A slotted optical sensor tells each robot axis where home is. Something on the moving carriage must break its light.

- Sensor: fork 8 mm long in the direction of travel. Its slot is 5 mm wide and runs from 8 to 18 mm above the sensor's foot.
- Carriage: flat underside, 28 mm above the sensor's foot. It reaches 25 mm to one side of the slot's middle plane.
- Speed: up to 800 mm/s.
- It must pass without touching and keep its shape if a fitter knocks it.
- Dry indoor air, some grease.
- Yearly need: 480.

An opaque blade has to hang from the carriage into a narrow slot. An L folded from 2 mm DC01 steel gives blade and foot in one piece; zinc keeps off rust.

The blade is 2 mm thick in a 5 mm slot, so it has 1.5 mm of air on each side. It hangs 18 mm below the carriage. That puts it 8 mm into the 10 mm slot, with 2 mm left beneath.

Its width of 12 mm covers the 8 mm fork, and at 800 mm/s it still takes 15 ms to pass. The foot reaches 24 mm to the side, within the carriage's 25. It has two 3.4 mm holes, 9 and 19 mm from the blade's plane, so two M3 screws keep it from turning. The inside bend radius equals the sheet's thickness.

CAD program (build123d, mm):

```python
"""Sensor flag. z = 0 is the carriage's underside, 28 above the sensor's foot; y = 0 is the slot's middle plane, and x runs along the travel."""

import math
from build123d import *

UP = (0, 0, 1)
CUT = Mode.SUBTRACT


def grid(first, second):
    return [(a, b) for a in first for b in second]


CLEAR = {3: 3.4, 4: 4.5, 5: 5.5, 6: 6.6, 8: 9}
PLATE = 2
FLAG_HOLES = grid((0,), (9, 19))


def on(way, level, points=((0, 0),)):
    """Places on the face that looks along way at that level; points give the two other coordinates."""
    k = [abs(v) for v in way].index(1)
    return [Location(Plane((*p[:k], level, *p[k:]), z_dir=way)) for p in points]


def drill(spots, d, depth):
    with Locations(*spots):
        Cylinder(d / 2, depth, align=(Align.CENTER, Align.CENTER, Align.MAX), mode=CUT)


def folded(middle, thickness, radius):
    """The section of a bent sheet, from the corners of its middle line and the inside radius."""
    with BuildSketch() as section:
        with BuildLine():
            FilletPolyline(*middle, radius=radius + thickness / 2)
            offset(amount=thickness / 2)
        make_face()
        for end, near in ((middle[0], middle[1]), (middle[-1], middle[-2])):
            with Locations(Pos(*end) * Rot(0, 0, math.degrees(math.atan2(end[1] - near[1], end[0] - near[0])))):
                Rectangle(thickness, 2 * thickness, align=(Align.MIN, Align.CENTER), mode=CUT)
    return section.sketch


FLAG_FOLD = [(24, -PLATE / 2), (0, -PLATE / 2), (0, -18)]

with BuildPart() as flag:
    extrude(Plane.YZ * folded(FLAG_FOLD, PLATE, PLATE), amount=6, both=True)
    drill(on(UP, 0, FLAG_HOLES), CLEAR[3], PLATE)

result = flag.part
```
